- Joins one insulated wire to a circuit board when the wire is pushed down on it by hand, without stripping.
- Wire: 0.85 to 1.6 mm over the insulation; copper 0.42 to 0.76 mm, solid or stranded. It carries 1 A.
- Datum: board's top face, centre of the hole.
- Board: 1.6 mm thick, plated hole 0.8 mm; supported underneath while the contact is pressed in. No solder.
- Wire's axis when home: 5.5 mm above the board.
- The contact is pressed in through a guide slot of 2.4 x 0.45 mm in a plastic housing, 3.0 to 4.1 mm above the board. This slot, and the wire holder's, are turned so that the fork stands slanted, 30° from square across the wire.
- The wire holder comes down over the contact with a slot of 2.5 x 0.65 mm, whose end is 6.9 mm above the board.
- Indoors, -40 to +80 °C.
- Four in each plug, so 1.2 million a year.

The joint must stay tight on soft copper for years, so the contact needs spring. It is blanked flat from 0.35 mm phosphor bronze and tinned over nickel.

Two tines leave a gap of 0.35 mm, less than the thinnest copper. Bevels 0.4 mm deep at the mouth cut the insulation and lead the wire in. The gap runs 3.6 mm down, so the wire rests 2.4 mm above its bottom and the tines can spread. Solid wire sets them slightly, so a second wire should be as thick or thicker.

The fork is 6.7 mm tall, which stops 0.2 mm short of the slot's end, and 2.3 mm wide in the 2.5 mm slot.

Below, the full width forms shoulders that rest on the board and take the push. The split tail is 0.93 mm across its corners and closes as it enters the 0.8 mm hole.

CAD program (CadQuery, mm):

```python
"""Tall fork contact."""

import cadquery as cq

PLAY = 0.1
CEILING_Z = 11.6
STRIP_T = 0.35
BOARD_Z = 2.1
BOARD_T = 1.6
TAIL, EYE = [(0.35, 0), (0.43, 0.6), (0.43, 1.0), (0.35, 1.6), (0.15, 2.1)], [(0.07, 0.05), (0.15, 0.6), (0.15, 1.0), (0.07, 1.55)]
BOARD_TOP = BOARD_Z + BOARD_T
SLOT_FLOOR = (0.9, 3.5)
SEAT_Z = CEILING_Z - PLAY
FORK_W = 2.3
FORK_DEPTH = (3.6, 3.0)
FORK_LEAD = 0.4
FORK_GAP = 0.35  # narrower than all copper from stranded AWG 27 to solid AWG 22, however the wire kinks in the slanted fork
FORK_H = [SEAT_Z - floor - 2 * PLAY - BOARD_TOP for floor in SLOT_FLOOR]


def symmetric(*half):
    return [*half, *[(-u, v) for u, v in half[::-1]]]


def fork_outlines(row):
    """Tail, shoulders and two tines whose bevels cut the insulation, and the tail's eye."""
    height, gap = FORK_H[row], FORK_GAP / 2
    tail, eye = [[(u, -v) for u, v in half[::-1]] for half in (TAIL, EYE)]
    tine = [(FORK_W / 2, 0), (FORK_W / 2, height), (gap + FORK_LEAD, height), (gap, height - FORK_LEAD), (gap, height - FORK_DEPTH[row])]
    return symmetric(*tail, *tine), symmetric(*eye)


def contact(row):
    outline, eye = fork_outlines(row)
    floor = FORK_H[row] - FORK_DEPTH[row]
    slot_floor = cq.selectors.BoxSelector((-FORK_GAP, floor - 0.1, -STRIP_T), (FORK_GAP, floor + 0.1, STRIP_T))
    return (
        cq.Workplane("XY")
        .polyline(outline).close()
        .polyline(eye).close()
        .extrude(STRIP_T / 2, both=True)
        .edges("|Z and (<X or >X)").fillet(0.2)
        .edges("|Z").edges(slot_floor).fillet(0.15)
    )


result = contact(0)
```
